Design a 20 litre spray tank that drops into the middle of a drone and is lifted out full by one hand: 22 kg, 216 N. Datum: ground below the centre, x toward the tail, z up, mm.

It passes between side members with inner faces at y ±124 and rests on their tops at z 611. Walls bound the opening at x -97 and 94.5. Guides cut its corners at 45°, where |x| + |y| = 183.7. Ahead, a hood's sloping face passes through (-174, 0, 765), (-166, ±94, 744) and (-97, ±152, 624).

The outlet fitting, with a 36 spigot and 50 flange, is welded on below at (0, 0, 292). The filler cap's top centre is at (-117, 0, 847), tilted 20° forward. The cap fits a 102 neck with a 6 mm pitch thread, 107 over the crests, and its seal lies 5 below its top. We want at least 75 clear for filling.

Crop chemicals, sun; 2,000 a year.

A closed hollow body with a neck and a handle calls for rotational moulding. HDPE suits that process and resists crop chemicals. The wall is 3 mm, and mouth and outlet are cut open afterwards.

The lower part is 244 mm wide, 2 mm clear of each side member, with 25 mm corner chamfers that follow the guides. Above the members the tank widens into a shoulder. Its underside carries the weight, and the volume sits there without making the tank longer below. Its front slopes with the hood, 3 to 4 mm away.

The floor falls 2° from both sides to a flat strip that holds the outlet, so less spray is left behind. The neck's mouth is 88 mm wide, inside a flat rim for the cap's seal.

The handle is hollow, 23 x 26 mm in section, and moulded in one with the tank. A scoop under it leaves about 50 mm for a gloved hand. Four gloved fingers lifting 22 kg need about 120 mm between its posts. A handle from front to rear would have only about 70, with no room to lengthen it between the cap and the rear wall, so the handle runs across the tank, at x 10, with 123 mm clear. The mould has a loose core under the grip. Grip and posts are rounded in front too, so the core is in two pieces, parted just behind that rounding: the rear one slides back in the scoop and lifts out, then the front one tips forward. With the whole 216 N at its middle and its ends taken as free, the grip bears about 6 MPa; HDPE yields at about 20.

CAD program (CadQuery, mm):

```python
"""Tank."""

from math import radians, tan
import cadquery as cq

BOTH = (-1, 1)
WALL = 3.0
FLOOR_Z = 548
MEMBER_H = 60
MEMBER_Z = FLOOR_Z + WALL + MEMBER_H / 2
MEMBER_TOP = MEMBER_Z + MEMBER_H / 2
TANK_WALL = 3.0
FOOT_X, FOOT_Y, FOOT_CHAMFER, FOOT_Z = 85, 122, 25, 295
SUMP_SLOPE = 2
SUMP = FOOT_Y * tan(radians(SUMP_SLOPE))
CAP_TOP = (-117, 0, 847)
CAP_TILT = 20
NECK_D, NECK_DROP, MOUTH_D = 102, 5, 88  # the neck's mouth lies this far under the cap's top
NECK_PITCH, THREAD_H, THREAD_CREST, THREAD_FLANK = 6, 2.5, 1.8, 15  # trapezoidal
THREAD_START = -26
THREAD_TURNS = 2.4
OUTLET_Z = FOOT_Z - 3
OUTLET_HOLE = 36


def slope(degrees):
    return tan(radians(degrees))


def upright(a, b):
    """An upright wall through two corners of an outline."""
    return a, b, (a[0], a[1], a[2] + 100)


def level(z):
    return (0, 0, z), (1, 0, z), (0, 1, z)


def faceted(facets, inside, inset=0, radius=0):
    """The convex body round a point whose facets pass through three corners each."""
    body = cq.Workplane("XY", origin=inside).box(900, 900, 900)
    for corners in facets:
        for side in BOTH:
            a, b, c = (cq.Vector(x, side * y, z) for x, y, z in corners)
            normal = (b - a).cross(c - a).normalized()
            normal = normal * (1 if normal.dot(a - cq.Vector(inside)) > 0 else -1)
            if side > 0 or abs(normal.y) > 1e-6:
                plane = cq.Plane(a - normal * (radius or inset), normal=normal)
                body = body.cut(cq.Workplane(plane).box(3000, 3000, 3000, centered=(True, True, False)))
    if radius:
        hollow = body.solids().val().shell([], radius - inset)
        outer = max(hollow.Shells(), key=lambda shell: shell.Area())
        body = cq.Workplane(obj=cq.Solid.makeSolid(outer))
    return body


CAP = cq.Location(CAP_TOP, (0, 1, 0), -CAP_TILT)


def join(body, feature, inset):
    """Inside the tank, the melt rounds the edges where the last feature meets the rest."""
    joined = body.union(feature)
    if not inset:
        return joined
    old = cq.Compound.makeCompound([*body.edges().vals(), *feature.edges().vals()])

    def is_new(edge):
        middle = cq.Vertex.makeVertex(*edge.positionAt(0.5).toTuple())
        return middle.distance(old) > 1e-3

    return joined.edges().filter(is_new).fillet(inset + 0.2)


def thread_turn(inner, outer, turns=1):
    """Right-handed turns of the filler's thread between two radii, from z = 0."""
    halves = [(r, THREAD_CREST / 2 + (NECK_D / 2 + THREAD_H - r) * slope(THREAD_FLANK)) for r in (inner, outer)]
    path = cq.Wire.makeHelix(NECK_PITCH, turns * NECK_PITCH, NECK_D / 2)
    return (
        cq.Workplane("XZ")
        .polyline([*halves, *((r, -z) for r, z in halves[::-1])])
        .close()
        .sweep(path, isFrenet=True)
    )


def tank_body(inset=0):
    """A narrow foot through the frame, and a faceted shoulder with neck and handle above it."""
    x, y, c = FOOT_X, FOOT_Y, FOOT_CHAMFER
    plan = [(-x - 3, 0), (-x, y - c), (c - x, y), (x - c, y), (x, y - c), (x + 3, 0)]
    sump = (0, 0, FOOT_Z - SUMP), (9, 0, FOOT_Z - SUMP), (0, y, FOOT_Z)
    walls = [upright((*a, 400), (*b, 400)) for a, b in zip(plan, plan[1:])]
    foot = [*walls, sump, level(OUTLET_Z), level(645)]
    flank = (-90, 155, 651), (78, 148, 660), (-155, 92, 751)
    shoulder = [
        flank, (flank[0], flank[1], (-90, 154, 611)),
        ((-171, 0, 766), (-163, 94, 745), (-93, 152, 625)),
        upright((91, 124, 620), (93.5, 0, 620)),
        upright((76, 150, 660), (91, 124, 660)),
        ((-166, 0, 770), (-157, 92, 751), (-30, 72, 783)), ((-30, 0, 799), (-30, 72, 783), (90, 0, 791)),
        ((0, 124, MEMBER_TOP), (9, 124, MEMBER_TOP), (0, 0, MEMBER_TOP - 2.4)),
    ]
    scoop = [
        ((0, 0, 770), (9, 0, 770), (0, 76, 767)), level(815), upright((0, 130, 780), (9, 130, 780)),
        ((-8, 76, 767), (-30, 72, 785), (-3, 0, 770)), ((71, 76, 767), (86, 76, 786), (67, 0, 770)),
    ]

    corner, front, top = (cq.Vector(p) for p in flank)
    side = cq.Plane(corner, xDir=front - corner, normal=(top - corner).cross(front - corner))
    panel = (
        cq.Workplane(side)
        .workplane(offset=1 - inset)
        .polyline([(-30, -114), (168, -190), (230, -190), (230, -17), (15, -17)])
        .close()
    )
    if inset:
        panel = panel.offset2D(inset * slope(11), "intersection")
    panel = panel.extrude(-6, taper=68)

    body = (
        faceted(shoulder, (0, 0, 700), inset, 7)
        .cut(faceted(scoop, (30, 0, 790), -inset))
        .cut(panel)
        .cut(panel.mirror("XZ"))
    )
    body = join(body, faceted(foot, (0, 0, 450), inset, 7), inset)

    neck, mouth = NECK_D / 2 - inset, -NECK_DROP - inset
    filler = (
        cq.Workplane("XZ")
        .polyline([
            (0, mouth), (neck - 1.5, mouth), (neck, mouth - 1.5), (neck, -34 - inset / 3),
            (neck + 5, -40 - inset / 3), (neck + 5, -100), (0, -100),
        ])
        .close()
        .revolve(360, (0, 0), (0, 1))
    )
    body = join(body, cq.Workplane(obj=filler.val().moved(CAP)), inset)

    # across the tank, with room for four gloved fingers
    handle = (
        cq.Workplane("YZ", origin=(10, 0, 0))
        .moveTo(-73, 732)
        .lineTo(-73, 818)
        .tangentArcPoint((15, 15))
        .lineTo(58, 833)
        .tangentArcPoint((15, -15))
        .lineTo(73, 732)
    )
    # the melt rounds the posts' roots inside too, which isn't drawn
    post = 37 / 2 - inset
    for end in BOTH:
        body = body.union(
            cq.Workplane(obj=cq.Solid.makeCone(post, post - 54 * slope(9), 54, cq.Vector(10, end * 73, 732)))
        )
    section = cq.Sketch().rect(26 - 2 * inset, 23 - 2 * inset).vertices().fillet(7.5 - inset)
    grip = cq.Workplane("XY", origin=(10, -73, 732)).placeSketch(section).sweep(handle)
    return body.union(grip)


def tank_moulding():
    thread = thread_turn(NECK_D / 2 - 1, NECK_D / 2 + THREAD_H, turns=THREAD_TURNS)
    place = CAP * cq.Location((0, 0, THREAD_START))
    return tank_body().union(cq.Workplane(obj=thread.val().moved(place)))


outlet = cq.Workplane("XY", origin=(0, 0, OUTLET_Z)).circle(OUTLET_HOLE / 2).extrude(5)
mouth = cq.Workplane(cq.Plane(CAP)).circle(MOUTH_D / 2).extrude(-10)

result = tank_moulding().cut(tank_body(TANK_WALL)).cut(outlet).cut(mouth)
```
